- Job: the body of a powered knee unit beside a wearer's left shank.
- Datum: knee axis on the unit's inner face; x down the leg, y rearward, z outward.
- Ball bearing 55 × 9 on the axis, from z 8. A 52 mm flange turns below it, up to z 5.
- Bevel wheel, radius 42.5, from z 14. Gear lid on z 30: 87 mm spigot, eight M3 at radius 46.5.
- Motor mount on z 10: M5 at x 52 and 69, dowels at x 61, all at y ±18. Gearmotor, 42 mm across, on z 34 to x 223.
- Circuit board 156 × 32 on z 12, centred at x 207, y 28.5.
- Leg bar 48 wide under the unit: M8 at x 205 and 245.
- Shin bracket: M6 at x 112 and 148, y 38.
- Two 8 mm stop pins at radius 44, at -10 and -40 degrees.
- Jog switch with a 6 mm neck, through the rear wall at x 118, z 12.5.
- Loads: 125 N m at the knee; all weight on one leg.
- Light rain; a thin outer cover closes the unit down to z 18, held by four M3 screws at z 23.
- 100 a year.

One piece has to hold the bearing, the gear mesh and the leg bar true to each other, so I mill a tray from 7075-T6 plate. At 100 a year that needs no mould.

The bearing is pressed into a seat 0.03 mm under its size and rests on a 49 mm lip. Around it the floor drops to z 10 to make room for the wheel and to seat the mount.

Further down, the floor is 8 mm thick where the shin bracket's M6 threads pull, and 4 mm beyond x 156, to save mass. Bosses rise to z 12 there, which gives 10 mm of thread; each M8 × 18 screw fills 9 mm of it.

A groove 48.5 wide and 2 deep guides the leg bar, so that it can hardly swing as its screws are tightened. It leaves 2 mm of floor under the motor's far part. Walls are 5 mm. Above z 18 the outline steps in by 3 mm, so that a cover can lap over the joint and shed water.

CAD program (build123d, mm):

```python
"""Left shank frame.

The thigh's frame shares this code: what is named for thigh, hip or outlet is not cut here.
The slide is the leg bar, and the cuff screws hold the shin bracket.
"""

from functools import cache
from math import acos, asin, atan2, cos, degrees, radians, sin, sqrt, tan
from build123d import *

SLANT = 6  # the thigh leans in toward the knee
HIP_FLEXION = 104
HIP_EXTENSION = 34
OVERRUN = 2  # degrees from a software limit to its hard stop
PITCH = {2.5: 0.45, 3: 0.5, 4: 0.7, 5: 0.8, 6: 1, 8: 1.25, 12: 1.75}  # ISO 261
TAP_DRILL = {2.5: 2.05, 3: 2.5, 4: 3.3, 5: 4.2, 6: 5, 8: 6.8, 12: 10.2}
CLEARANCE = {2.5: 2.9, 3: 3.4, 4: 4.5, 5: 5.5, 6: 6.6, 8: 9}  # ISO 273
TAP_ROOM = 3  # pitches drilled past a blind thread
LEAD_IN = 0.5
PRESS = 0.03  # interference of a pressed seat


def polar(r, angle):
    return r * cos(radians(angle)), r * sin(radians(angle))


HEAD_R, NARROW, NECK_R = 53, 29, 6
TOE, TOE_R = (293, 38), 15  # lower corner on the wide side
HEEL, HEEL_R = (255, -2), 27  # lower corner on the narrow side
SEAM, DECK = 18, 30  # the cover's rim; the top of the lip and the seat of the gear lid
LIP_INSET, FRAME_WALL = 3, 5
THIGH_DECK = 24.5  # height of the slanted thigh tray at which the hip axis meets the gear lid
COVER_DRAFT = 3
COVER_SCREW_Z, COVER_SCREW_X, COVER_SCREW_ANGLE, COVER_THREAD = 23, 203, 68, 12.5
COVER_BOSS, COVER_BOSS_R = 3, 10
LIP_PAD, LIP_PAD_R, LIP_PAD_TOP = 0.55, 25, 26  # swellings of the lip, on which the screws clamp the cover
POCKET_R = 5.5
BAYS = ((78, 8), (156, 4))  # start and floor of the gearhead's bay and of the motor's
SIDE_BAY, SIDE_BAY_AT = (28, 21), (61, 37.5)
BOSS_TOP, BOARD_BOSS_D, BOARD_THREAD, CLAMP_BOSS_D = 12, 7, 6, 16
CHAMBER_R, CHAMBER_FLOOR = 43.5, 10
MOUNT_BAY, MOUNT_FLOOR, MOUNT_HEAD_ROOM = (36, 92), 3, 10
SEAT_BOSS_R, SEAT_BOSS_TOP = 31, 16
FLANGE_ROOM_D, FLANGE_ROOM = 53, 5.5
GROOVE_FROM, GROOVE_W, GROOVE_DEEP = 61, 48.5, 2
CLAMP_SCREWS = [(205, 0), (245, 0)]
SHORT_THIGH_SCREW = (175, 0)  # takes the lower screw at settings where the cuff hides its usual place
CUFF_AT, CUFF_SCREW_Y, CUFF_PITCH = 130, 38, 36
CUFF_SCREWS = [(CUFF_AT + k * CUFF_PITCH / 2, CUFF_SCREW_Y) for k in (-1, 1)]
JOG_X, JOG_Z, JOG_HOLE = 118, 12.5, 6.2
OUTLET_HEADING, OUTLET_W, OUTLET_FLOOR = -60, 12, 7  # thigh only: a notch in the heel, in which the knee's lead is laid with its plug on
OUTLET_SCREW_ANGLE = 22
OUTLET_SCREW_Z = 12.5
DOWEL_D = 4
DOWEL_DEEP = 6
STOP_R = 44
STOP_D = 8
STOP_DEEP = 8
BEARING_D = 55
SEAT_D = BEARING_D - PRESS
BEARING_Z = (8, 33)
LIP_D = 49
MOUNT_SCREWS = [(x, y) for x in (52, 69) for y in (-18, 18)]
MOUNT_DOWELS = [(61, -18), (61, 18)]
LID_THREAD = 8
LID_SCREWS = [polar(46.5, k * a) for a in (42, 85, 125, 160) for k in (-1, 1)]
DRIVE_BOARD_AT = (207, 28.5)
DRIVE_BOARD_HOLES = [(-73.5, 0), (0, 0), (73.5, 0)]
BOARD_BOSSES = [(DRIVE_BOARD_AT[0] + x, DRIVE_BOARD_AT[1]) for x, _ in DRIVE_BOARD_HOLES]
UPRIGHT_W = 42
HIP_STOP_SPREAD = OVERRUN + degrees(asin((UPRIGHT_W + STOP_D) / 2 / STOP_R))
HIP_STOPS = [polar(STOP_R, 180 - HIP_FLEXION - HIP_STOP_SPREAD), polar(STOP_R, 180 + HIP_EXTENSION + HIP_STOP_SPREAD)]
KNEE_STOP_ANGLES = (-40, -10)
KNEE_STOPS = [polar(STOP_R, a) for a in KNEE_STOP_ANGLES]
CUFF_THREAD = 6
TOP = (Align.CENTER, Align.CENTER, Align.MAX)
FLIP = Rot(180, 0, 0)


def level(z):
    return Plane.XY.offset(z)


def spots(points, z=0, under=False):
    """Places on a face at height z, their z pointing out of it."""
    return [Pos(x, y, z) * (FLIP if under else Pos()) for x, y in points]


def spin(profile, at=Pos(), mode=Mode.ADD):
    """Revolves (radius, z) points about z."""
    with BuildSketch(Plane.XZ, mode=Mode.PRIVATE) as half:
        Polygon(*profile, align=None)
    revolve(at * half.sketch, Axis.Z.located(at), mode=mode)


def drill(places, d, depth):
    with Locations(*places):
        Cylinder(d / 2, depth, align=TOP, mode=Mode.SUBTRACT)


def tap_blind(places, m, depth):
    drill(places, m, depth)
    drill(places, TAP_DRILL[m], depth + TAP_ROOM * PITCH[m])


def ream_blind(places, d, depth):
    drill(places, d, depth)
    drill(places, d - 0.2, depth + 0.5)


def panel(size, r, holes=(), d=0):
    """A rounded rectangle with holes."""
    with BuildSketch() as s:
        RectangleRounded(*size, r)
        if holes:
            with Locations(*holes):
                Circle(d / 2, mode=Mode.SUBTRACT)
    return s.sketch


def strip(x0, x1, width, mode=Mode.ADD):
    with Locations(((x0 + x1) / 2, 0)):
        Rectangle(x1 - x0, width, mode=mode)


THIGH_TRAY = Pos(0, 0, DECK) * Rot(0, SLANT, 0) * Pos(0, 0, -THIGH_DECK)  # the slanted tray, seen from the hip axis


def housing_outline(inset=0):
    """A round head and a body that is wide on one side and ends on a slant."""
    toe_r, heel_r, wide, narrow = TOE_R - inset, HEEL_R - inset, HEAD_R - inset, inset - NARROW
    toe, heel = Vector(TOE), Vector(HEEL)
    span = toe - heel
    out = Vector(polar(1, degrees(atan2(span.Y, span.X) - acos((HEEL_R - TOE_R) / span.length))))
    neck_y = -NARROW - NECK_R
    neck = Vector(sqrt((HEAD_R + NECK_R) ** 2 - neck_y ** 2), neck_y)
    with BuildSketch() as s:
        with BuildLine():
            Line((neck.X, narrow), (heel.X, narrow))
            RadiusArc((heel.X, narrow), heel + out * heel_r, -heel_r)
            Line(heel + out * heel_r, toe + out * toe_r)
            RadiusArc(toe + out * toe_r, (toe.X, wide), -toe_r)
            Line((toe.X, wide), (0, wide))
            ThreePointArc((0, wide), (-wide, 0), neck.normalized() * wide)
            RadiusArc(neck.normalized() * wide, (neck.X, narrow), NECK_R + inset)
        make_face()
    return s.sketch


def bay_outline(start):
    """The frame's inside from start on, with a boss for a cover screw in each wall."""
    reach = COVER_BOSS_R - COVER_BOSS - FRAME_WALL
    with BuildSketch() as s:
        add(housing_outline(FRAME_WALL))
        strip(start, 400, 200, Mode.INTERSECT)
        with Locations((COVER_SCREW_X, HEAD_R + reach), (COVER_SCREW_X, -NARROW - reach)):
            Circle(COVER_BOSS_R, mode=Mode.SUBTRACT)
        fillet([v for v in s.vertices() if v.X < COVER_SCREW_X + COVER_BOSS_R], POCKET_R)
    return s.sketch


def wall_spot(x, y, z, heading, lean=0):
    """A place on an upright wall, its z pointing out along heading."""
    return Pos(x, y, z) * Rot(0, 0, heading) * Rot(0, 90 - lean, 0)


def cover_screw_spots(hand=1):
    inset = (COVER_SCREW_Z - SEAM) * tan(radians(COVER_DRAFT))
    head_x, head_y = polar(HEAD_R - inset, -COVER_SCREW_ANGLE)
    rows = [(head_x, HEAD_R - inset, 90), (head_x, head_y, -COVER_SCREW_ANGLE), (COVER_SCREW_X, HEAD_R - inset, 90), (COVER_SCREW_X, inset - NARROW, -90)]
    return [wall_spot(x, hand * y, COVER_SCREW_Z, hand * a, COVER_DRAFT) for x, y, a in rows]


def jog_spot(hand=1):
    return wall_spot(JOG_X, hand * HEAD_R, JOG_Z, hand * 90)


def outlet_place(hand=1):
    """The middle of the heel's curve, x pointing out through the notch."""
    return Pos(HEEL[0], hand * HEEL[1]) * Rot(0, 0, hand * OUTLET_HEADING)


OUTLET_SCREWS = [wall_spot(*polar(HEEL_R, a), OUTLET_SCREW_Z, a) for a in (-OUTLET_SCREW_ANGLE, OUTLET_SCREW_ANGLE)]


def clamp_bosses(thigh):
    return CLAMP_SCREWS + [SHORT_THIGH_SCREW] * thigh


def lip_pads():
    """The lip's outline with a swelling behind each cover screw."""
    back = LIP_PAD_R + LIP_INSET - LIP_PAD - (COVER_SCREW_Z - SEAM) * tan(radians(COVER_DRAFT))
    middles = [(place * Rot(0, COVER_DRAFT, 0) * Pos(0, 0, -back)).position for place in cover_screw_spots()]
    with BuildSketch() as s:
        add(housing_outline(LIP_INSET))
        with Locations(*((middle.X, middle.Y) for middle in middles)):
            Circle(LIP_PAD_R)
    return s.sketch


@cache
def drive_frame(thigh):
    """A milled tray: gear chamber and bearing seat in the head, bays for motor and board, the slide's groove underneath."""
    joint = THIGH_TRAY.inverse() if thigh else Pos()
    below = lambda points, z: [joint * place for place in spots(points, z, under=True)]
    seat_r, lip_r = SEAT_D / 2, LIP_D / 2
    with BuildPart() as p:
        extrude(housing_outline(), SEAM)
        if thigh:  # the head's inner face stays square to the hip axis
            wedge = extrude(housing_outline(), -SEAM, mode=Mode.PRIVATE)
            add(wedge.split(Plane(joint), keep=Keep.TOP))
        extrude(level(SEAM) * lip_pads(), LIP_PAD_TOP - SEAM)
        extrude(level(LIP_PAD_TOP) * housing_outline(LIP_INSET), DECK - LIP_PAD_TOP)
        if thigh:
            split(bisect_by=Plane(joint).offset(DECK), keep=Keep.BOTTOM)
        for start, floor in BAYS:
            extrude(level(floor) * bay_outline(start), DECK, mode=Mode.SUBTRACT)
        extrude(Pos(*SIDE_BAY_AT, BAYS[0][1]) * panel(SIDE_BAY, POCKET_R), DECK, mode=Mode.SUBTRACT)
        with BuildSketch(level(BAYS[1][1])):
            with Locations(*BOARD_BOSSES):
                Circle(BOARD_BOSS_D / 2)
            with Locations(*clamp_bosses(thigh)):
                Circle(CLAMP_BOSS_D / 2)
        extrude(amount=BOSS_TOP - BAYS[1][1])
        extrude(Pos(GROOVE_FROM + 150, 0) * panel((300, GROOVE_W), POCKET_R), GROOVE_DEEP, mode=Mode.SUBTRACT)
        with BuildSketch(Plane(joint).offset(CHAMBER_FLOOR)):
            Circle(CHAMBER_R)
            with Locations((sum(MOUNT_BAY) / 2, 0)):
                RectangleRounded(MOUNT_BAY[1] - MOUNT_BAY[0], 2 * (NARROW - FRAME_WALL), POCKET_R)
            Circle(SEAT_BOSS_R, mode=Mode.SUBTRACT)
        extrude(amount=DECK, mode=Mode.SUBTRACT)
        spin([(0, -1), (FLANGE_ROOM_D / 2, -1), (FLANGE_ROOM_D / 2, FLANGE_ROOM), (lip_r, FLANGE_ROOM), (lip_r, BEARING_Z[0]),
              (seat_r, BEARING_Z[0]), (seat_r, SEAT_BOSS_TOP - LEAD_IN), (seat_r + LEAD_IN, SEAT_BOSS_TOP),
              (SEAT_BOSS_R + 1, SEAT_BOSS_TOP), (SEAT_BOSS_R + 1, DECK + 1), (0, DECK + 1)], joint, Mode.SUBTRACT)
        tap_blind([joint * place for place in spots(LID_SCREWS, DECK)], 3, LID_THREAD)
        ream_blind([joint * place for place in spots(MOUNT_DOWELS, CHAMBER_FLOOR)], DOWEL_D, DOWEL_DEEP)
        drill(below(MOUNT_SCREWS, 0), CLEARANCE[5], CHAMBER_FLOOR)
        drill(below(MOUNT_SCREWS, -MOUNT_FLOOR), MOUNT_HEAD_ROOM, CHAMBER_FLOOR)
        ream_blind(below(HIP_STOPS if thigh else KNEE_STOPS, 0), STOP_D, STOP_DEEP)
        tap_blind(spots(BOARD_BOSSES, BOSS_TOP), 3, BOARD_THREAD)
        drill(spots(clamp_bosses(thigh), BOSS_TOP), 8, BOSS_TOP)
        drill(spots(CUFF_SCREWS, BAYS[0][1]), CUFF_THREAD, BAYS[0][1])
        tap_blind(cover_screw_spots(), 3, COVER_THREAD)
        drill([jog_spot()], JOG_HOLE, FRAME_WALL)
        if thigh:
            with BuildSketch(Plane(outlet_place()).offset(OUTLET_FLOOR)):
                strip(HEEL_R - 2 * FRAME_WALL, HEEL_R + 1, OUTLET_W)
            extrude(amount=DECK, mode=Mode.SUBTRACT)
            drill([outlet_place() * place for place in OUTLET_SCREWS], 3, FRAME_WALL + 1)
    return p.part


result = drive_frame(False)
```
